A fibre plug closes each end of the hot zone inside a ceramic work tube. It needs a stem, by which the user pulls it out with a wire hook thinner than 3 mm. The stem must also vent the tube and let a 3 mm measuring probe through to the sample.

Datum is the plug's hot face. The plug is 100 mm long and has an 8.2 mm bore right through, in which the stem is fixed. The nearer mouth of the work tube is 327 mm from the datum, and the stem must stay inside it, clear of the laboratory's end seal.

The hot end may see 1500 °C, in the same air as the sample, so it must not give off anything that contaminates. The plug is light and slides out with about 1 N. We fit 120 stems a year.

At 1500 °C beside the sample, metal is out. Alumina stands the heat and keeps the air clean. A plain tube gives handle, vent and probe passage in one, so the stem is extruded and fired.

It is 8 mm outside, which leaves 0.1 mm all round for cement in the plug's 8.2 mm bore; a tube fired 1% large still enters. The 5 mm bore gives a 3 mm probe 1 mm of play all round, and leaves a 1.5 mm wall.

The stem is 280 mm long. It starts flush with the plug's hot face, stands 180 mm out of the cool side, and ends 47 mm inside the nearer mouth, where a hook reaches it and the seal stays clear.

A 3 mm cross hole, 10 mm from the outer end, takes the hook. It is diamond-drilled after firing. With a pull of about 1 N, the thin wall round it is hardly loaded.

CAD program (build123d, mm):

```python
"""Plug stem. Its bore vents the tube and passes a probe; the loading hook takes it by the cross hole."""

from build123d import *

STEM_D, STEM_BORE, STEM_L, STEM_EYE, STEM_EYE_Z = 8, 5, 280, 3, 270


def radial(angle, r, along):
    """On a cylinder about z, looking outward, with x along the cylinder."""
    return Rot(0, 0, angle) * Plane((r, 0, along), (0, 0, 1), (1, 0, 0)).location


def sleeve(outside, bore, length):
    with BuildPart() as part:
        with BuildSketch():
            Circle(outside / 2)
            Circle(bore / 2, mode=Mode.SUBTRACT)
        extrude(amount=length)
    return part.part


with BuildPart() as part:
    add(sleeve(STEM_D, STEM_BORE, STEM_L))
    with Locations(radial(0, 0, STEM_EYE_Z)):
        Hole(STEM_EYE / 2)

result = part.part
```
